Four of these, end to end, form the floor track of a milling robot; 2,000 are needed a year.

Datum: floor z = 0, track middle x = 0.

- A rail on each outer side: 34 mm wide, back at x = ±330, centre z = 255, M8 every 80 mm. A ball block can press it down with 20 kN.
- Rack on the right: 1,360 mm per section, 40 × 40, back at x = 330, z = 155 to 195, held by M10 from below at x = 343. It pushes with up to 9 kN.
- Ball blocks pass outside x = 337 above z = 221, and outside x = 360 down to z = 205.
- Joint plates, 16 × 120 × 80, centred at z = 95 on both sides, backs at x = ±327, each with two M12 into either section.
- End posts: M16 at x = ±312, z = 215 and 275.
- Twelve hollow M24 × 1.5 levelling screws, each with a floor anchor through it.
- Rails and rack must run straight over the joints. Wood dust and damp.

The section needs long, true seats on a stiff body, and 2,000 a year pay for a pattern. I sand-cast it in grey iron and mill the seats.

It is 1,360 mm long, like the rack: 17 rail pitches, with the first hole half a pitch from the end, so the pitch runs on over the joint. A band 3 mm proud gives each rail a shoulder from below at z = 238. On the right a ledge reaches out to x = 358, and its underside at z = 195 locates the rack. It stays 2 mm inside the blocks' flanges.

Two walls are tied by a 14 mm floor. Its openings have rims that hang down to z = 120 and stiffen it. The levelling screws stand in pairs at both ends of three cross members, in bosses that leave 36 mm of thread below the pockets for the anchors' nuts. The walls thicken at the ends for joint plates and posts. Only the walls butt; the floor is set back, so there is less to mill. The joint plates' slots are milled to 0.04 mm over their height and key the sections in line.

The part in build123d (millimetres):

```python
"""Bed section."""

import math
from dataclasses import dataclass, replace
from functools import cache
from build123d import *

CUT, KEEP, ASIDE = Mode.SUBTRACT, Mode.INTERSECT, Mode.PRIVATE
STOCK = 3  # machining stock on castings
DRAFT = 2
PITCH = {3: 0.5, 4: 0.7, 5: 0.8, 6: 1, 8: 1.25, 10: 1.5, 12: 1.75, 16: 2, 20: 2.5, 24: 3}
CLEARANCE = {3: 3.4, 4: 4.5, 5: 5.5, 6: 6.6, 8: 9, 10: 11, 12: 13.5, 16: 17.5, 24: 25}
HEAD = {3: 5.5, 4: 7, 5: 8.5, 6: 10, 8: 13, 10: 16, 12: 18, 16: 24, 24: 36}  # ISO 4762
CENTRE = (0, 0)


def spot(way, at, level):
    """The point that lies at a level along an axis; at gives the two other coordinates in their order."""
    point = list(at)
    point.insert("XYZ".index(way[-1]), level)
    return Vector(*point)


def sense(way):
    return -1 if way[0] == "-" else 1


def heading(way):
    return spot(way, CENTRE, sense(way))


def grid(us, vs):
    return [(u, v) for u in us for v in vs]


@dataclass(frozen=True)
class Holes:
    """Like holes that start at a level, on a face that looks toward way."""

    way: str
    at: list
    level: float
    kind: str  # tap, clear, drill or ream
    size: float
    depth: float
    through: bool = False
    sink: float = 0  # height of the counterbore above the level
    sink_d: float = 0
    fine: float = 0  # pitch, if not coarse

    @property
    def pitch(self):
        return self.fine or PITCH[self.size]

    @property
    def d(self):
        return CLEARANCE[self.size] if self.kind == "clear" else self.size

    @property
    def drill_d(self):
        return round(self.d - (self.pitch if self.kind == "tap" else 0.2 if self.kind == "ream" else 0), 2)

    @property
    def drill_depth(self):
        return self.depth + (0 if self.through else 2.5 * self.pitch if self.kind == "tap" else 0.6 if self.kind == "ream" else 0)

    @property
    def counterbore(self):
        return self.sink_d or math.ceil(HEAD[self.size]) + 2

    def passing(self, level, depth, sink=0):
        """The clearance holes of the piece that is screwed down on these threads."""
        return replace(self, kind="clear", level=level, depth=depth, through=True, sink=sink, sink_d=0)


def zero_hole(way, at, level):
    """A reamed hole for one pin of a gauge; the other pin goes into a like hole in the carriage, and so finds the track's zero"""
    return Holes(way, [at], level, "ream", 6, 8)


def corners(points):
    """An outline through corners (u, v) or (u, v, radius): for each, where its arc starts, passes and ends."""
    path = []
    for before, here, after in zip(points[-1:] + points[:-1], points, points[1:] + points[:1]):
        p = complex(*here[:2])
        if len(here) == 2:
            path.append((p, None, p))
            continue
        a, b = ((q - p) / abs(q - p) for q in (complex(*before[:2]), complex(*after[:2])))
        half = math.acos((a * b.conjugate()).real) / 2
        leg = here[2] / math.tan(half)
        path.append((p + a * leg, p + (a + b) / abs(a + b) * here[2] * (1 / math.sin(half) - 1), p + b * leg))
    return path


def belt(circles, inset=0):
    """An outline that runs anticlockwise round circles (u, v, radius); a negative radius is hollow."""
    wheels = [(complex(u, v), r - inset) for u, v, r in circles]
    normals = []
    for (p, r), (q, s) in zip(wheels, wheels[1:] + wheels[:1]):
        lean = (r - s) / abs(q - p)
        normals.append((q - p) / abs(q - p) * complex(lean, -math.sqrt(1 - lean * lean)))
    return [(p + r * a, p + abs(r) * -1j * (b - a) / abs(b - a), p + r * b) for (p, r), a, b in zip(wheels, normals[-1:] + normals, normals)]


def oblong(u0, u1, v0, v1, radius=0):
    return corners([(u, v, radius) if radius else (u, v) for u, v in ((u0, v0), (u1, v0), (u1, v1), (u0, v1))])


def sketch(axis, path, level):
    point = lambda p: spot(axis, (p.real, p.imag), level)
    lines = []
    for (start, middle, end), (following, _, _) in zip(path, path[1:] + path[:1]):
        if middle is not None:
            lines.append(Edge.make_three_point_arc(point(start), point(middle), point(end)))
        if abs(following - end) > 1e-6:
            lines.append(Edge.make_line(point(end), point(following)))
    return Face(Wire(lines))


def pad(axis, path, start, end, mode=Mode.ADD, draft=0, edge=0, foot=0):
    """Extrudes an outline from one level to another; edge and foot round its far and near rim."""
    face, run = sketch(axis, path, start), spot(axis, CENTRE, end - start)
    if face.normal_at().dot(run) < 0:
        face = sketch(axis, [arc[::-1] for arc in path[::-1]], start)
    solid = Solid.extrude_taper(face, run, draft) if draft else Solid.extrude(face, run)
    for radius, side in ((edge, -1), (foot, 0)):
        if radius:
            solid = solid.fillet(radius, solid.edges().group_by(Axis((0, 0, 0), run))[side])
    if mode != ASIDE:
        add(solid, mode=mode)
    return solid


def wedge(axis, sections, mode=Mode.ADD):
    """A ruled loft through (level, outline)."""
    add(Solid.make_loft([sketch(axis, path, level).outer_wire() for level, path in sections], ruled=True), mode=mode)


def spun(axis, profile, at=(CENTRE,), mode=Mode.ADD):
    """Revolves a profile of (radius, level) or (radius, level, fillet) about an axis, at each place."""
    solid = Solid.revolve(sketch("Y", corners(profile), 0), 360, Axis.Z)
    solids = [solid.moved(Plane(spot(axis, place, 0), z_dir=heading(axis)).location) for place in at]
    if mode != ASIDE:
        add(solids, mode=mode)
    return solids[0]


def drill(*patterns):
    for h in patterns:
        r, core = h.d / 2, h.drill_d / 2
        profile = [(0, h.sink), (h.counterbore / 2, h.sink), (h.counterbore / 2, 0), (r, 0)] if h.sink else [(0, 1), (r, 1)]
        if h.through:
            profile += [(r, -h.depth - 1), (0, -h.depth - 1)]
        else:
            profile += [*{"tap": [(r, -h.depth), (core, -h.depth)], "ream": [(r, -h.drill_depth)]}.get(h.kind, []), (core, -h.drill_depth), (0, -h.drill_depth - 0.6 * core)]
        spun(h.way[-1], [(radius, h.level + sense(h.way) * z) for radius, z in profile], h.at, CUT)


DECK_TOP = 400
HOLE_PITCH = 80  # of a size 35 profile rail, and of the rack that is sold to match it
SECTION = 17 * HOLE_PITCH
BAY = SECTION / 3
BED_ROW = range((HOLE_PITCH - SECTION) // 2, SECTION // 2, HOLE_PITCH)  # half a pitch from each end, so that the pitch runs on over the joints
BED_HALF = 330
BED_TOP = 300
BED_FLOOR = 215
MEMBERS = (-BAY, 0, BAY)
RAIL_Z = 255
RACK_Z = 175
BED_SHOULDER = (RACK_Z + 20, RAIL_Z - 17)  # rack and rails are pushed against the band between their seats
BED_BAND = BED_HALF + 3
BED_SEATS = [(RACK_Z - 26, BED_SHOULDER[0]), (BED_SHOULDER[1], BED_TOP + 5)]
BED_SIDES = [Holes(way, grid(BED_ROW, [RAIL_Z]), sense(way) * BED_HALF, "tap", 8, 22) for way in ("+X", "-X")]
BED_EDGES = [Holes(way, grid([(k - 3.5) * SECTION / 8 for k in range(8)], [BED_TOP - 11]), sense(way) * BED_HALF, "tap", 6, 18, True) for way in ("+X", "-X")]  # for cams and guards
RACK_LEDGE = BED_HALF + 28  # on the right wall; the rack is screwed up against it, through its side and behind its teeth
RACK_THREADS = Holes("-Z", grid([BED_HALF + 13], [y + HOLE_PITCH / 2 for y in BED_ROW[:-1]]), BED_SHOULDER[0], "tap", 10, BED_FLOOR - BED_SHOULDER[0], True)  # clear of the fishplates
BED_RESTS = (-4 * HOLE_PITCH, 4 * HOLE_PITCH)  # ribs flush with the ledge, on which the section lies while its left side is milled
FOOT_THREADS = Holes("+Z", grid((-285, 285), [y + side * 50 for y in MEMBERS for side in (-1, 1)]), BED_FLOOR, "tap", 24, 54, True, fine=1.5)
FOOT_POCKETS = Holes("+Z", FOOT_THREADS.at, BED_FLOOR, "drill", 32, 15.5)  # sink the nuts; the drill's cone seats the washer
BED_POST = 312  # middle of the thick ends of the walls
STOP_SCREWS = (215, 275)
BED_END_THREADS = [Holes(way, grid((-BED_POST, BED_POST), STOP_SCREWS), sense(way) * SECTION / 2, "tap", 16, 33) for way in ("+Y", "-Y")]
BED_TIE_HOLES = [Holes(way, grid((-510, -170, 170, 510), [70]), sense(way) * 325, "tap", 8, 14, True) for way in ("+X", "-X")]  # hold the casting on the mill, and take the earth
FISHPLATE = (16, 120, 80)  # keys two sections together in a slot that is milled with their rail seats
FISHPLATE_Z = 95
FISHPLATE_SEAT = BED_HALF - 3
FISHPLATE_SLOT = [FISHPLATE_Z + side * (FISHPLATE[2] / 2 + 0.02) for side in (-1, 1)]
FISHPLATE_HOLES = Holes("+X", grid((-40, 40), (FISHPLATE_Z - 20, FISHPLATE_Z + 20)), FISHPLATE_SEAT + FISHPLATE[0], "clear", 12, FISHPLATE[0], True)
FISHPLATE_THREADS = [Holes(way, [(y - math.copysign(SECTION / 2, y), z) for y, z in FISHPLATE_HOLES.at], sense(way) * FISHPLATE_SEAT, "tap", 12, 26, True) for way in ("+X", "-X")]
BED_ZERO = zero_hole("+X", (0, BED_FLOOR + 12), BED_BAND)


@cache
def bed_section_casting():
    long = SECTION / 2 + 15
    with BuildPart() as bed:
        pad("Z", oblong(-316, 316, -long, long), BED_FLOOR, BED_FLOOR - 14)
        for y in (-SECTION / 2, -BAY / 2, BAY / 2, SECTION / 2):
            opening = lambda grow: belt([(u, y + v, r + grow) for u, v, r in ((232, -50, 45), (232, 50, 45), (125, 115, 60), (-125, 115, 60), (-232, 50, 45), (-232, -50, 45), (-125, -115, 60), (125, -115, 60))])
            pad("Z", opening(16), BED_FLOOR - 5, 120, draft=DRAFT)
            pad("Z", opening(3), 115, BED_FLOOR + 1, CUT, DRAFT)
        for side in (1, -1):
            wall = [(313, 30), (324, 30), (327, 145, 8), (BED_HALF + STOCK, 152), (BED_HALF + STOCK + 2, BED_FLOOR), (BED_HALF + STOCK, BED_TOP), (313, BED_TOP, 3), (310, BED_FLOOR)]
            pad("Y", corners([(side * x, *rest) for x, *rest in wall]), -long, long)
            for y in MEMBERS:  # gussets
                wedge("Z", [(BED_FLOOR - 1, oblong(side * 262, side * 320, y - 7, y + 7)), (BED_TOP - 12, oblong(side * 311, side * 320, y - 5, y + 5))])
            for way in (1, -1):  # thick ends for the fishplates and end stops
                post = lambda inner, outer, length: oblong(side * inner, side * outer, way * (SECTION / 2 - length), way * long)
                wedge("Z", [(30, post(305, BED_HALF, 60)), (BED_FLOOR, post(301, BED_HALF + STOCK + 2, 65))])
                wedge("Z", [(120, post(286, 320, 62)), (BED_FLOOR, post(284, 320, 64))])
                wedge("Z", [(BED_FLOOR, post(292, 320, 64)), (BED_TOP, post(294, 320, 61))])
        under, edge = BED_SHOULDER[0] - STOCK, RACK_LEDGE + STOCK  # the rack's ledge lies in the parting
        pad("Y", corners([(BED_HALF, under), (edge, under, 2), (edge + 1, BED_FLOOR), (edge, BED_FLOOR + STOCK), (BED_HALF, BED_FLOOR + STOCK)]), -long, long)
        for y in BED_RESTS:
            wedge("Z", [(36, oblong(320, edge - 1, y - 5, y + 5, 2)), (BED_FLOOR, oblong(320, edge + 2.5, y - 9, y + 9, 2))])
        for x, y in FOOT_THREADS.at:  # a boss under the floor for each foot
            pad("Z", oblong(x - math.copysign(22, x), math.copysign(322, x), y - 22, y + 22, 10), BED_FLOOR - 5, FOOT_THREADS.level - FOOT_THREADS.depth, draft=DRAFT)
        end = SECTION / 2 + STOCK - 1
        pad("X", corners([(-end, 20), (end, 20), (end + 4, BED_FLOOR), (end + 2, 310), (-end - 2, 310), (-end - 4, BED_FLOOR)]), -400, 400, KEEP)
        for side in (1, -1):  # only the walls butt against the next section
            wedge("Z", [(z, oblong(-half, half, side * (SECTION / 2 - back), side * (long + 5))) for z, half, back in ((100, 284, 10), (BED_FLOOR + 1, 281, 6))], CUT)
    return bed.part


with BuildPart() as bed:
    add(bed_section_casting())
    milled = [(-BED_BAND, 0), (RACK_LEDGE, 0), (RACK_LEDGE, BED_FLOOR), (BED_BAND, BED_FLOOR), (BED_BAND, DECK_TOP), (-BED_BAND, DECK_TOP)]
    pad("Y", corners(milled), -SECTION / 2, SECTION / 2, KEEP)
    for side in (1, -1):
        for seat in BED_SEATS:
            pad("X", oblong(-SECTION, SECTION, *seat), side * BED_HALF, side * 400, CUT)
        for way in (1, -1):
            pad("X", oblong(way * BAY, way * SECTION, *FISHPLATE_SLOT), side * FISHPLATE_SEAT, side * 400, CUT)
    drill(*BED_SIDES, *BED_EDGES, RACK_THREADS, FOOT_THREADS, FOOT_POCKETS, *BED_END_THREADS, *BED_TIE_HOLES, *FISHPLATE_THREADS, BED_ZERO)

result = bed.part
```
